A quadcopter's upper deck closes the body over its arms and carries the battery, which presses down with 40 N at full thrust. Measured in mm from the body's centre (x left, y aft), arm tabs of 10 x 2.5, 1.8 high, enter from below at (±42.95, -38.45), (±26.36, -96.30), (±37.88, 25.37) and (±12.45, 79.91), turned -32°, 0°, 41° and 9° from x on the left and mirrored on the right; each pushes inward with about 38 N. Camera-cage tabs, 6.5 x 2, enter fore and aft at (±12.5, -130.25). M3 screws pass to standoffs at (±16.25, -137.85), (±29.5, -89.2), (±41.7, -46.2), (±35.5, 32.4) and (±16, 89), and press nuts with 4.2 mm holes sit at (±16.25, -105.35). The press nuts and the front standoffs also hold an action camera's mount, which presses down with 10 N. Straps 20 mm wide hold the battery, whose lead must pass through. Two aerials pass through 7 mm holes at (±35, -6.5), and the electronics stacked below need air. 1,500 are needed yearly, for outdoor use.

Everything here mounts on a flat face, so I rout the deck from 2 mm 3K carbon fibre laminate in one piece, nose included. Phenolic laminate is too soft for flight: at about 7 GPa, a strip 40 mm wide between standoffs 78.6 mm apart sags 2.2 mm under 40 N at its middle. In the carbon laminate, at about 50 GPa, it sags 0.3 mm. The nose reaches past the front standoffs, so the same sheet holds the camera cage and the press nuts.

Six strap slots, 25 x 3.8 mm, lie 25.5 mm either side of the centre in three rows 50 mm apart. A 20 mm strap passes easily, and the battery can shift to balance the aircraft. A 26 x 14 mm window behind the middle takes its lead, which needs a sleeve there, since carbon conducts and a routed edge can cut the insulation. A strap in the rear row runs under this window and leaves at most 5 mm of it open, so the straps go in the other two rows.

The tabs enter from below, so the slots' 0.3 mm lead-ins are on the lower face, and the sheet is routed upside down to cut them. The arm slots are 9.98 mm long, to grip the 10 mm tabs. Windows lighten the deck and leave ribs between opposite arms for the 38 N pushes. The 40 N battery load bends a thin sheet, so that case needs a test with a real battery base.

The part in build123d (millimetres):

```python
"""Top deck."""

from build123d import *

PLATE_T = 2  # 3K carbon fibre laminate
TRUSS_T = 2.5
CORNER_R = 1.1  # least inside radius of a window
RELIEF_R = 0.8  # at the corners of tabs and slots
SLOT_PLAY = 0.1  # of a slot over the sheet's thickness
TAB_TIGHT = 0.02  # by which a truss tab is longer than its slot, so that an arm stands by itself and cannot rock
SLOT_LEAD = 0.3  # chamfer on a slot's flanks, where the tab enters
M3_HOLE = 3.1
PRESS_NUT_HOLE = 4.2
FRONT_TRACK, REAR_TRACK, WHEELBASE = 262, 232, 190
FRONT_ARM = (FRONT_TRACK / 2, -WHEELBASE / 2, -16)
REAR_ARM = (REAR_TRACK / 2, WHEELBASE / 2, 25)
SPLAY = 16  # of each truss from its arm's centre line; all eight trusses are alike
TRUSS_SPAN = 84.5  # root tab to tip tab
ROOT_TAB = 10
TIP_SLOT = (-19, 6.8)
MOUNT_Y, MOUNT_PITCH = -121.6, 32.5
NOSE_POST = (MOUNT_PITCH / 2, MOUNT_Y - MOUNT_PITCH / 2)
PRESS_NUT_AT = (MOUNT_PITCH / 2, MOUNT_Y + MOUNT_PITCH / 2)
TAIL_POST = (16, 89)
DECK_POSTS = [NOSE_POST, (29.5, -89.2), (41.7, -46.2), (35.5, 32.4), TAIL_POST]
LUG_END, LUG_OUTER, LUG_INNER = 10.3, 6.7, 13.3  # from a root slot's middle
STRAP_X, STRAP_Y, STRAP_PITCH, STRAP_SLOT = 25.5, -6.5, 50, (25, 3.8)  # for 20 mm straps
AERIAL_X, AERIAL_D = 35, 7
LEAD_WINDOW_Y, LEAD_WINDOW = 37.8, (26, 14, 6)
VENT_W = 2.6
CHEVRON = [(11, 21), (0, 7)]
VENT_HOLE_Y = 18.3
GRILLE_Y, GRILLE_PITCH, GRILLE_L = 59.5, 5.4, 25
TOP_SIDE_WINDOWS = [[(17.2, 2), (7, -6), (17.2, -14.7)], [(15.4, -38.5), (6.4, -50.4), (15.4, -62.5)]]
TOP_MIDDLE_WINDOWS = [[(0, -17.5, CORNER_R), (11.8, -26.6, CORNER_R), (0, -42.3, CORNER_R)], [(0, -58.5, CORNER_R), (20.7, -87.2, 4)]]
TOP_NOSE_WINDOW = [(7.5, -102.5, 1.5), (6, -130, 3)]  # its rear and front corners
CAGE_W = 23
CHEEK_BACK, CHEEK_TAB, CHEEK_LOW_TAB_Y = -127, 6.5, -136.5
CHEEK_TOP_TAB_Y = CHEEK_BACK - CHEEK_TAB / 2
UPRIGHT, OVER = Rot(0, 0, 0), Rot(180, 0, 0)


def sides(points):
    """Each point, and its twin on the right side."""
    return [(s * x, y) for x, y in points for s in (1, -1)]


def mirrored(half):
    """A whole outline from its corners (x, y, radius) on the side of +x."""
    return half + [(-x, y, r) for x, y, r in reversed(half) if x]


def rounded(corners):
    """The polygon through corners (x, y, radius), each rounded by its radius."""
    with BuildSketch() as face:
        with BuildLine():
            FilletPolyline(*[c[:2] for c in corners], radius=[c[2] for c in corners], close=True)
        make_face()
    return face.sketch


def arm_place(arm, side=1):
    """A motor axis, at the height of the deck's lower face, with x outward along its arm."""
    x, y, heading = arm
    return Pos(side * x, y) * Rot(0, 0, heading if side > 0 else 180 - heading)


def tip_slot(leg):
    """A truss's tip tab in its pod, with x outward along the truss."""
    return Pos(TIP_SLOT[0], leg * TIP_SLOT[1]) * Rot(0, 0, -leg * SPLAY)


def root_slot(arm, leg, side=1):
    return arm_place(arm, side) * tip_slot(leg) * Pos(-TRUSS_SPAN, 0)


def lug(arm, leg):
    """The two corners of the deck lug that takes a middle truss, the rear one first."""
    corners = [((root_slot(arm, leg) * Pos(LUG_END, leg * across)).position, r) for across, r in ((LUG_OUTER, 2), (-LUG_INNER, 3))]
    return [(p.X, p.Y, r) for p, r in corners][::leg]


ARMS = [(arm, side) for arm in (FRONT_ARM, REAR_ARM) for side in (1, -1)]
ROOT_SLOTS = [root_slot(arm, leg, side) for arm, side in ARMS for leg in (1, -1)]
CHEEK_X = CAGE_W / 2 + PLATE_T / 2
TRUSS_SLOT_W, CHEEK_SLOT = TRUSS_T + SLOT_PLAY, (CHEEK_TAB + SLOT_PLAY, PLATE_T + SLOT_PLAY)
TOP_SLOTS, BOTTOM_SLOTS = (
    [(place, ROOT_TAB - TAB_TIGHT, TRUSS_SLOT_W) for place in ROOT_SLOTS] + [(Pos(*at) * Rot(0, 0, 90), *CHEEK_SLOT) for at in sides([(CHEEK_X, y)])]
    for y in (CHEEK_TOP_TAB_Y, CHEEK_LOW_TAB_Y)
)
TAIL_EDGE = [(0, 91.3, 60), (20.3, 94.7, 5)]
NOSE_EDGE = [(22, -104.6, 2), (18.6, -123, 70), (21, -140.5, 4), (14, -145.3, 4), (0, -138.5, 20)]
TOP_EDGE = [
    *TAIL_EDGE, (24.7, 70, 40), (31.3, 55, 12), (31.3, 39.3, 1.5), *lug(REAR_ARM, -1), (31.5, 7.8, 10), (44.3, -6.3, 8),
    (30.5, -21, 9), *lug(FRONT_ARM, 1), (31.3, -48.6, 2), (31.3, -75, 25), (37.5, -85.5, 8), (37.5, -103.3, 3), *NOSE_EDGE,
]


def tab_slot(tab):
    """The slot for a truss tab, relieved sideways at its four corners."""
    length = tab - TAB_TIGHT
    with BuildSketch() as slot:
        Rectangle(length, TRUSS_SLOT_W)
        with GridLocations(length - 2 * RELIEF_R, 0, 2, 1):
            SlotCenterToCenter(TRUSS_SLOT_W, 2 * RELIEF_R, rotation=90)
    return slot.sketch


def cheek_slot():
    """The slot for a tab of the camera cage's cheek, relieved diagonally at its four corners."""
    length, width = CHEEK_SLOT
    inset = 1.3 * RELIEF_R
    with BuildSketch() as slot:
        Rectangle(width, length)
        with GridLocations(0, length - inset, 1, 2):
            SlotCenterToCenter(width - inset, 2 * RELIEF_R)
    return slot.sketch


def lead_ins(slots, upper):
    """The chamfers on the flanks of a plate's slots, in its upper or its lower face."""
    face = Pos(0, 0, PLATE_T) * OVER if upper else UPRIGHT
    with BuildPart() as chamfers:
        for place, length, width in slots:
            with BuildSketch(Plane(place * face)):
                SlotOverall(length - SLOT_PLAY, width + 2 * SLOT_LEAD)
            extrude(amount=2 * SLOT_LEAD, taper=45)
    return chamfers.part


def deck_outline(edge, side_windows, middle_windows, cheek_y):
    """What the two decks have in common: edge, windows between the ribs, tab slots and standoff holes."""
    with BuildSketch() as deck:
        add(rounded(mirrored(edge)))
        for window in middle_windows:
            add(rounded(mirrored(window)), mode=Mode.SUBTRACT)
        for window in side_windows:
            for side in (1, -1):
                add(rounded([(side * x, y, CORNER_R) for x, y in window]), mode=Mode.SUBTRACT)
        with Locations(*ROOT_SLOTS):
            add(tab_slot(ROOT_TAB), mode=Mode.SUBTRACT)
        with Locations(*sides([(CHEEK_X, cheek_y)])):
            add(cheek_slot(), mode=Mode.SUBTRACT)
        with Locations(*sides(DECK_POSTS)):
            Circle(M3_HOLE / 2, mode=Mode.SUBTRACT)
    return deck.sketch


tip, apex = CHEVRON
with BuildPart() as deck:
    extrude(deck_outline(TOP_EDGE, TOP_SIDE_WINDOWS, [*TOP_MIDDLE_WINDOWS, TOP_NOSE_WINDOW], CHEEK_TOP_TAB_Y), PLATE_T, dir=(0, 0, 1))
    with BuildSketch():  # strap slots, aerial holes, battery lead window, press nut holes
        with Locations((0, STRAP_Y)), GridLocations(2 * STRAP_X, STRAP_PITCH, 2, 3):
            SlotOverall(*STRAP_SLOT, rotation=90)
        with Locations(*sides([(AERIAL_X, STRAP_Y)])):
            Circle(AERIAL_D / 2)
        with Locations((0, LEAD_WINDOW_Y)):
            RectangleRounded(*LEAD_WINDOW)
        with Locations(*sides([PRESS_NUT_AT])):
            Circle(PRESS_NUT_HOLE / 2)
    extrude(amount=PLATE_T, mode=Mode.SUBTRACT)
    with BuildSketch():  # the vents behind the stack
        with BuildLine(mode=Mode.PRIVATE) as chevron:
            FilletPolyline(tip, apex, (-tip[0], tip[1]), radius=VENT_W)
        SlotArc(chevron.wire(), VENT_W)
        with Locations((0, GRILLE_Y)), GridLocations(0, GRILLE_PITCH, 1, 3):
            SlotOverall(GRILLE_L, VENT_W)
        with Locations((0, VENT_HOLE_Y)):
            Circle(M3_HOLE / 2)
    extrude(amount=PLATE_T, mode=Mode.SUBTRACT)
    add(lead_ins(TOP_SLOTS, upper=False), mode=Mode.SUBTRACT)

result = deck.part
```
